This plate closes the rear of a robot's base and carries all its connections. Quantity: 3,000 a year.

Datum: base axis and underside; y left as seen from behind, z up, mm.

- Base: opening y ±78, z 52 to 200; M5 threads at y ±86, z 56, 128, 200; 1 mm gasket between.
- Supply socket at -56/138: cut-out 35 wide, 86 high; M4 screws on 32 x 103.
- Battery box at 34/104: body 74 square; M4 screws on 60 x 86.
- M12 air fitting at -56/66.
- Spare opening, 60 x 20, at 26/176; its lid has M4 screws at y -14 and 66.
- Inside: cable bracket, M4 at -19/80 and -19/112; earth bar, M4 at -25/127 and -25/191.
- Outside: M5 earth lead at -24/62.

The supply plug is pulled by hand. Coolant mist must stay out, and nobody can hold nuts behind the plate once it is mounted.

Since nobody can hold nuts, the plate carries the threads itself, and they set its thickness. In 4.76 mm steel an M4 thread has 4.76 / 0.7 = 6.8 turns, enough for these small screws. Thin sheet would need a press nut at each of fifteen places.

It is a flat laser-cut blank, 190 x 163 mm with 6 mm corners. It overlaps the base opening by 17 mm at left and right, which gives the gasket a broad seat round the six M5 screws. Above and below, the overlap is only 9 and 6 mm, and no screw presses the gasket over the 172 mm between the two rows. The gasket alone would let mist creep in there, so both its faces get a film of oil-resistant sealant along these two edges, from corner screw to corner screw, and the plate is screwed on while the film is wet. Whoever takes the plate off later cleans these edges and lays a new film.

The laser cuts three windows: 35 x 86 for the socket, 75 square for the battery box and 60 x 20 for spare connections. Between socket and battery box a web 35 mm wide remains. It stiffens the plate where the plug is pulled, and carries the bracket, the earth bar and the outside earth lead.

The air fitting passes a 12.5 mm hole, and its nut is tightened inside before the plate is mounted. Threads are drilled and tapped after cutting, and paint protects the plate from coolant, except on the bare patch under the earth bar.

The part in CadQuery (millimetres):

```python
"""Connector plate, drawn flat: x is the brief's y, y is its z, and z runs from the outer face into the base."""

import cadquery as cq


def grid(first, second):
    return [(a, b) for a in first for b in second]


def around(at, half_a, half_b, r):
    """A block as thick as the plate, with rounded corners."""
    return cq.Workplane("XY").moveTo(*at).rect(2 * half_a, 2 * half_b).extrude(BAR).edges("|Z").fillet(r)


CLEARANCE = {3: 3.4, 4: 4.5, 5: 5.5, 6: 6.6, 8: 9, 10: 11, 12: 13.5, 16: 18}
BAR = 4.76
SOCKET_AT, BATTERY_AT, AIR_INLET_AT = (-56, 138), (34, 104), (-56, 66)
PANEL_SCREWS = grid((-86, 86), (56, 128, 200))
SOCKET_SCREWS = [(SOCKET_AT[0] + y, SOCKET_AT[1] + z) for y, z in grid((-16, 16), (-51.5, 51.5))]  # housing size 16B: holes on 103 x 32, cut-out 86 x 35
BATTERY_SCREWS = grid((BATTERY_AT[0] - 30, BATTERY_AT[0] + 30), (BATTERY_AT[1] - 43, BATTERY_AT[1] + 43))
BLANK_SCREWS = [(-14, 176), (66, 176)]
BASE_BRACKET_SCREWS = [(-19, 80), (-19, 112)]
EARTH_ROW = -25
EARTH_SCREW = grid([EARTH_ROW], (127, 191))
EARTH_LEAD_SCREW = [(-24, 62)]  # on a ring terminal and its toothed washer

# The gasket is laid in sealant along the upper and lower edges, where no screw presses it between the corners.
plate = (
    around((0, 127.5), 95, 81.5, 6)
    .cut(around(SOCKET_AT, 17.5, 43, 1))
    .cut(around(BATTERY_AT, 37.5, 37.5, 8))
    .cut(around((26, 176), 30, 10, 3))
)

result = (
    plate.faces(">Z").workplane(origin=(0, 0, 0))
    .pushPoints(PANEL_SCREWS).hole(CLEARANCE[5])
    .pushPoints(SOCKET_SCREWS + BATTERY_SCREWS + BLANK_SCREWS + BASE_BRACKET_SCREWS + EARTH_SCREW).hole(4)
    .pushPoints(EARTH_LEAD_SCREW).hole(5)
    .pushPoints([AIR_INLET_AT]).hole(12.5)
)
```
